- Two of these lock the rear of a tipping steel deck to the hull of a tracked robot.
- Datum: top face of a 10 mm thick steel lug on the hull, with a 14 mm hole. The part stands on it, centred over the hole.
- The underside of the deck, a 4 mm steel sheet, is 66 mm above.
- An M10 × 30 flange bolt comes up through the lug from below and must grip this part. It is taken out at every service and tightened to about 25 kN.
- Struts and an outstretched arm try to lift the deck here with 0.6 kN. Allow 1.2 kN on one post, for jolts and a loose neighbour.
- Open to spray from the tracks.
- 48 a year.

The lifting force is small; the bolt's own 25 kN is what the post must bear. A length of 30 mm round bar in S235 does it. It is sawn to 66 mm, drilled and tapped at one end, and welded to the deck at the other.

The diameter follows from the lug. Over a 14 mm hole, 30 mm leaves a ring 8 mm wide to stand on, 553 mm², so the bolt presses it to 45 MPa. A thinner post would lose that seat quickly when it stands off centre, and the wide hole is there to allow just that.

With 10 mm of lug, 20 mm of the bolt enters the post. That is twice the thread's diameter, which suits a mild steel thread that is used at every service. I tap it 23 mm deep, so the bolt clamps before it bottoms. The hole is blind and stays closed toward the deck.

The model, in CadQuery:

```python
"""Lock post."""

import cadquery as cq

PITCH = {3: 0.5, 4: 0.7, 5: 0.8, 6: 1, 8: 1.25, 10: 1.5, 12: 1.75}  # ISO metric coarse threads
TAP_DRILL = {3: 2.5, 4: 3.3, 5: 4.2, 6: 5, 8: 6.8, 10: 8.5, 12: 10.2}
TUB_TOP = 370
DECK_Z = 440
DECK_T = 4
UNDER_DECK = DECK_Z - DECK_T
LOCK_LUG = (50, 54, 10)
LOCK_POST_D = 30
LOCK_BOLT_L = 30


def tapped_hole(size, depth):
    """A blind thread up from z = 0, with the rest of its core hole and the drill's point."""
    core, end = TAP_DRILL[size], depth + 2.5 * PITCH[size]
    return (
        cq.Workplane("XZ")
        .polyline([
            (0, -2),
            (size / 2, -2),
            (size / 2, depth),
            (core / 2, depth),
            (core / 2, end),
            (0, end + 0.3 * core),
        ])
        .close()
        .revolve(360, (0, 0, 0), (0, 1, 0))
    )


def make_lock_post():
    return (
        cq.Workplane("XY")
        .circle(LOCK_POST_D / 2)
        .extrude(UNDER_DECK - TUB_TOP)
        .cut(tapped_hole(10, LOCK_BOLT_L - LOCK_LUG[2] + 3))
    )


result = make_lock_post()
```
